The plunger of an implant gun needs a carriage that runs 60 mm along the barrel, dry and among some dirt. Datum: centre of its link pin, x forward on the plunger's axis, y up, in mm.

The barrel offers side walls 16 apart. From each wall a pair of rails reaches inward to 4.6 from the middle plane, with a gap of 6.6 between upper and lower rail at their inner edges, which their 2° of draft narrows to 6.4 at the walls. The link, 1.5 thick with a round eye 8 across, comes from behind, 1.4 to 3.0 to one side of the middle, and swings from 26° below the axis to 8° above. Its pin is a grooved pin, 3 × 14.

The plunger is 2.2 in diameter; its tail ends at x 6 and must be held both ways. At rest, the rails' end stop stands at x −4. At full travel a round metal face, 8.4 across with a 4 hole, stands at x 10 and takes 80 N. 10,000 a year.

Acetal runs dry on metal rails without oil, and moulding it round the plunger's necked tail saves a fastening. The neck holds the plunger both ways.

Two runners, 13 mm long and 3.2 mm thick, ride between the rails. They are 6 mm high, for play above and below of 0.3 mm at the rails' inner edges and 0.2 mm near the walls, and 15.4 mm across for 0.3 mm at each wall. Between them is 9 mm of open space for the link. A web joins them at x 4.4, just clear of the link's eye, which reaches x 4.

From the web a stem, 5 mm wide, runs forward to x 10, a millimetre past the runners, so it alone meets the front stop. Between its rounded corners it bears on about 10 mm² round the 4 mm hole: 80 / 10 = 8 MPa. The runners' rear ends meet the rest stop at x −4.

The 3 mm pin hole is drilled through both runners in line after moulding. Sides have 0.5° of draft, and corners are rounded.

The model, in FreeCAD:

```python
"""Slider."""

import math

import FreeCAD as App
import Part
from FreeCAD import Vector

SLIDER_BACK, SLIDER_FRONT, SLIDER_HALF, SLIDER_H, SLIDER_WALL, SLIDER_WEB, STEM_W = 4, 10, 7.7, 6, 3.2, 4.4, 5
SLIDER_PIN_D = 3
PLUNGER_D, PLUNGER_LENGTH, PLUNGER_CHAMFER, PLUNGER_GRIP = 2.2, 81, 0.3, 4
NECK_D, NECK_FROM, NECK_TO = 1.6, 1.2, 2.7


def revolved(profile):
    """A round piece from its (radius, z) outline."""
    points = [Vector(r, 0, z) for r, z in profile]
    face = Part.Face(Part.makePolygon(points + points[:1]))
    return face.revolve(Vector(0, 0, 0), Vector(0, 0, 1), 360)


def drafted(outline, radius, height, angle):
    """A square-cornered (x, z) outline with rounded corners, raised along y and narrowing by the draft angle."""
    points = [Vector(x, 0, z) for x, z in outline]
    inset = height * math.tan(math.radians(angle))
    rise = Vector(0, height, 0)
    base, tip, sides = [], [], []
    for i, point in enumerate(points):
        before = (point - points[i - 1]).normalize()
        after = (points[(i + 1) % len(points)] - point).normalize()
        turn = before.cross(after)  # -y at outer corners, +y at inner ones
        centre = point + (after - before) * radius
        for level, origin, r in ((base, centre, radius), (tip, centre + rise, radius + inset * turn.y)):
            level.append((origin - after * r, origin + (before - after) * (r / math.sqrt(2)), origin + before * r))
        sides.append(Part.makeLine(base[-1][0], tip[-1][0]).revolve(centre, turn, 90))

    for i in range(len(points)):
        a, b, c, d = base[i - 1][2], base[i][0], tip[i][0], tip[i - 1][2]
        sides.append(Part.Face(Part.makePolygon([a, b, c, d, a])))

    caps = []
    for level in (base, tip):
        edges = []
        for i, (start, middle, end) in enumerate(level):
            edges.append(Part.makeLine(level[i - 1][2], start))
            edges.append(Part.Arc(start, middle, end).toShape())
        caps.append(Part.Face(Part.Wire(edges)))

    shell = Part.makeShell(sides + caps)
    shell.sewShape()
    return Part.makeSolid(shell)


def slider_moulding():
    """Two runners, a web between them and a stem for the plunger; the link's pin is at the origin."""
    inner = SLIDER_HALF - SLIDER_WALL
    web_front = SLIDER_WEB + SLIDER_WALL
    half = [
        (SLIDER_FRONT, STEM_W / 2),
        (web_front, STEM_W / 2),
        (web_front, inner),
        (SLIDER_FRONT - 1, inner),
        (SLIDER_FRONT - 1, SLIDER_HALF),
        (-SLIDER_BACK, SLIDER_HALF),
        (-SLIDER_BACK, inner),
        (SLIDER_WEB, inner),
    ]
    outline = half + [(x, -z) for x, z in reversed(half)]
    side = drafted(outline, 0.6, SLIDER_H / 2, 0.5)
    return side.fuse(side.mirror(Vector(0, 0, 0), Vector(0, 1, 0)))


def make_plunger():
    """The neck in its tail is moulded into the slider."""
    r, neck = PLUNGER_D / 2, NECK_D / 2
    return revolved([(0, 0), (r - PLUNGER_CHAMFER, 0), (r, PLUNGER_CHAMFER), (r, NECK_FROM), (neck, NECK_FROM), (neck, NECK_TO), (r, NECK_TO),
                     (r, PLUNGER_LENGTH - PLUNGER_CHAMFER), (r - PLUNGER_CHAMFER, PLUNGER_LENGTH), (0, PLUNGER_LENGTH)])


pin_hole = Part.makeCylinder(SLIDER_PIN_D / 2, 2 * (SLIDER_HALF + 1), Vector(0, 0, -SLIDER_HALF - 1))
plunger = make_plunger()
plunger.Placement = App.Placement(Vector(SLIDER_FRONT - PLUNGER_GRIP, 0, 0), App.Rotation(Vector(0, 1, 0), 90))

result = slider_moulding().cut(pin_hole).cut(plunger)
Part.show(result)
```
